Staff free a robot's brakes by turning a small lever at its front. The lever must lie behind the panel's face, where no wall or curtain can catch it, so it needs a recess that also steadies its rod.

Datum: the centre of a 62 mm round opening, on the back of the 1.52 mm front panel.
- Two 3.4 mm panel holes lie 40 mm each side of the centre.
- The 6.35 mm rod is put in from the front, once panel and recess are fitted. It runs back to the brake, square to the panel, 17 mm from the centre on the line of those holes.
- Its bend starts 18 mm behind the datum. The arm reaches 32 mm from the rod's axis and swings 45° each side of the line toward the centre.
- A fingertip must get round the arm.
- Hand force: about 30 N.
- At least 100 mm is free behind the panel.
- Two per robot, 40 a year.

This is a closed cup, a flange and a bearing in one, at 40 a year. Printing it in PA12 powder needs no tool, and the nylon is a fair plain bearing for a lever turned now and then.

The bore matches the 62 mm opening and is 20 mm deep, so the floor lies 2 mm behind the start of the rod's bend. Walls and floor are 3 mm, with a 3 mm fillet at the bottom for wiping. In mid-swing the arm's tip is 31 + 17 − 32 = 16 mm from the wall, and at either end of the swing about 15 mm stay free behind the arm's middle, enough for a fingertip.

A boss of 14 mm diameter, 8 mm long with the floor's thickness, carries the rod. Its bore is 6.9 mm: 0.55 mm of play covers print tolerance and a rod that arrives slightly off line. A small countersink on the front side leads the rod in. Two 3 mm thick ears take the screws. The cup is symmetrical about the line of its holes, so one shape serves both levers.

CAD program (OpenSCAD, mm):

```openscad
// Lever cup. Its rim, z = 0, lies on the back of the front panel; the boss in its floor is the lever's outer bearing.

$fn = 192;

CLEAR = 3.4;  // M3
LEAD_IN = 0.5;
LEVER_D = 6.35;
// sinks a lever into the front panel
CUP_D = 62;
CUP_DEPTH = 20;
CUP_WALL = 3;
CUP_BOSS = [14, 8];
CUP_PLAY = 0.55;
CUP_OFFSET = 17;  // its middle lies so far from the rod, halfway through the arm's swing
CUP_SCREWS = [[40, 0], [-40, 0]];
CUP_EAR = 11;

eps = 0.01;


// A pattern of plain holes, sunk from z = 0.
module drill(points, d, depth) {
    for (p = points)
        translate([p[0], p[1], -depth])
            cylinder(d = d, h = depth + eps);
}

module ears() {
    translate([0, 0, -CUP_WALL])
        linear_extrude(CUP_WALL)
            hull()
                for (p = CUP_SCREWS)
                    translate(p) circle(d = CUP_EAR);
}

// The inside of the cup, rounded where the wall meets the floor.
module hollow() {
    r = CUP_D / 2;
    steps = 24;
    rotate_extrude()
        polygon(concat(
            [[0, eps], [0, -CUP_DEPTH]],
            [for (i = [0 : steps])
                let (a = -90 + 90 * i / steps)
                [r - CUP_WALL + CUP_WALL * cos(a), -CUP_DEPTH + CUP_WALL + CUP_WALL * sin(a)]],
            [[r, eps]]
        ));
}

// The lever's bore, with a lead-in at the cup's floor, z = 0.
module bearing() {
    r = (LEVER_D + CUP_PLAY) / 2;
    translate([0, 0, -CUP_BOSS[1] - eps])
        cylinder(r = r, h = CUP_BOSS[1] + 2 * eps);
    translate([0, 0, -LEAD_IN])
        cylinder(r1 = r, r2 = r + LEAD_IN + eps, h = LEAD_IN + eps);
}

module cup() {
    difference() {
        union() {
            translate([0, 0, -CUP_DEPTH - CUP_WALL])
                cylinder(r = CUP_D / 2 + CUP_WALL, h = CUP_DEPTH + CUP_WALL);
            ears();
            translate([-CUP_OFFSET, 0, -CUP_DEPTH - CUP_BOSS[1]])
                cylinder(d = CUP_BOSS[0], h = CUP_BOSS[1]);
        }
        hollow();
        translate([-CUP_OFFSET, 0, -CUP_DEPTH]) bearing();
        drill(CUP_SCREWS, CLEAR, CUP_WALL + eps);
    }
}

cup();
```
